A tap changer's indexing wheel is thrown round by a spring, 20 degrees a step. Once in its travel, a pin on it throws a fork over, which works a reversing switch. At all other times this part must lock the fork.

Sizes in mm, radii from the wheel's axis:

- The part turns with the wheel, between its face and a hub 90 across. A 29.9 pilot and four M10 bolts, on a circle of 66, pass through it.
- The fork pivots at radius 235. It is 15 thick and runs 3 off the wheel's face.
- At either end of its throw, a hollow in the fork with a radius of 174.3 lies round the wheel's axis. At mid-throw its horns reach in to 169.6, measured along the line to the pivot.
- The pin is 14 across, at radius 180. Seen from the wheel, it stands 10 degrees anticlockwise of the middle between two bolts.
- The part should add little inertia.
- Dry chamber; 60 a year.

The fork has to be locked over almost the whole travel and free at one place. A round disc with one gap in its rim can do both, if the gap is narrow enough.

The rim's radius is 174, so it turns in the fork's hollow with 0.3 mm of play and keeps the fork from swinging. That play is wide enough for a laser-cut edge, so the rim isn't machined. The material is 12 mm structural steel: 3 mm bridges the gap to the fork and 9 lie in its hollow.

The gap is a notch 62 wide, centred on the pin's direction, with its floor 163 from the centre. A full rim would stop the fork's horns, which swing in to 169.6, and would touch the pin, whose inner side is at 173. The notch's floor clears them by 6.6 and 10 mm.

A plain flat at 163 would clear them too, but it would run 20.5 degrees to each side of the pin. The fork's horns end 66 from its pivot, so the pin lets go of them 13.4 degrees past the line to the pivot. For the next 7 degrees only friction would keep the fork from swinging back, and if it did swing, the pin would strike a horn on its return. With the notch, the rim starts 10.3 degrees from the pin and takes hold before the pin lets go. The horns' ends stay over 10 mm from the notch's sides while the pin moves them.

Six 70 mm windows on a circle of 230 take out 2.2 kg. That cuts the inertia by about a fifth, 0.030 of 0.136 kg m², which the spring would otherwise have to throw at each step.

A 30 mm hole centres it on the pilot, and four 11 mm holes pass the bolts.

The model, in build123d:

```python
"""Lock disc."""

from math import cos, radians, sin

from build123d import *

RIGHT = (1, 0, 0)
BACK = (0, 1, 0)
UP = (0, 0, 1)
CLEAR = {3: 3.2, 4: 4.5, 5: 5.5, 6: 6.6, 8: 9, 10: 11, 12: 13.5, 16: 18, 20: 22, 24: 26, 30: 33, 36: 39, 42: 45}  # clearance holes
CONTACTS = 18
STEP = 360 / CONTACTS
DISC_R, DISC_T = 174, 12  # its rim locks the fork at either end of the throw, with 0.3 of play
NOTCH_W, NOTCH_FLOOR = 62, 163  # the notch frees the fork as the pin passes
HUB_CIRCLE = 66
WHEEL_PILOT = (30, 20)
WHEEL_WINDOWS = (6, 230, 70)
ADD = Mode.ADD
CUT = Mode.SUBTRACT


def rect(u0, u1, v0, v1, r=0):
    """A rectangle, with corners of radius r."""
    with BuildSketch() as s:
        with Locations(((u0 + u1) / 2, (v0 + v1) / 2)):
            Rectangle(abs(u1 - u0), abs(v1 - v0))
        if r:
            fillet(s.vertices(), r)
    return s.sketch


def prism(sketch, axis, a, b, mode=ADD):
    """Extrudes a sketch from a to b along an axis. Its u and v are y and z for "x", x and z for "y", x and y for "z"."""
    plane, way = {"x": (Plane.YZ.offset(a), RIGHT), "y": (Plane.XZ.offset(-a), BACK), "z": (Plane.XY.offset(a), UP)}[axis]
    extrude(plane.location * sketch, amount=b - a, dir=way, mode=mode)


def rounds(d, axis, a, b, places=((0, 0),), mode=ADD):
    with BuildSketch() as s:
        with Locations(*places):
            Circle(d / 2)
    prism(s.sketch, axis, a, b, mode)


def holes(d, axis, a, b, places=((0, 0),)):
    rounds(d, axis, a, b, places, CUT)


def polar(r, angle, centre=(0, 0)):
    return centre[0] + r * cos(radians(angle)), centre[1] + r * sin(radians(angle))


def circle_of(n, d, start=0):
    return [polar(d / 2, start + 360 * k / n) for k in range(n)]


HUB_HOLES = circle_of(4, HUB_CIRCLE, 45)


def wheel_holes(t):
    n, circle, window = WHEEL_WINDOWS
    holes(window, "z", 0, t, circle_of(n, circle))
    holes(WHEEL_PILOT[0], "z", 0, t)
    holes(CLEAR[10], "z", 0, t, HUB_HOLES)


with BuildPart() as p:
    with BuildSketch():
        Circle(DISC_R)
        add(rect(-NOTCH_W / 2, NOTCH_W / 2, NOTCH_FLOOR, 2 * DISC_R), rotation=STEP / 2, mode=CUT)
    extrude(amount=DISC_T)
    wheel_holes(DISC_T)

result = p.part
```
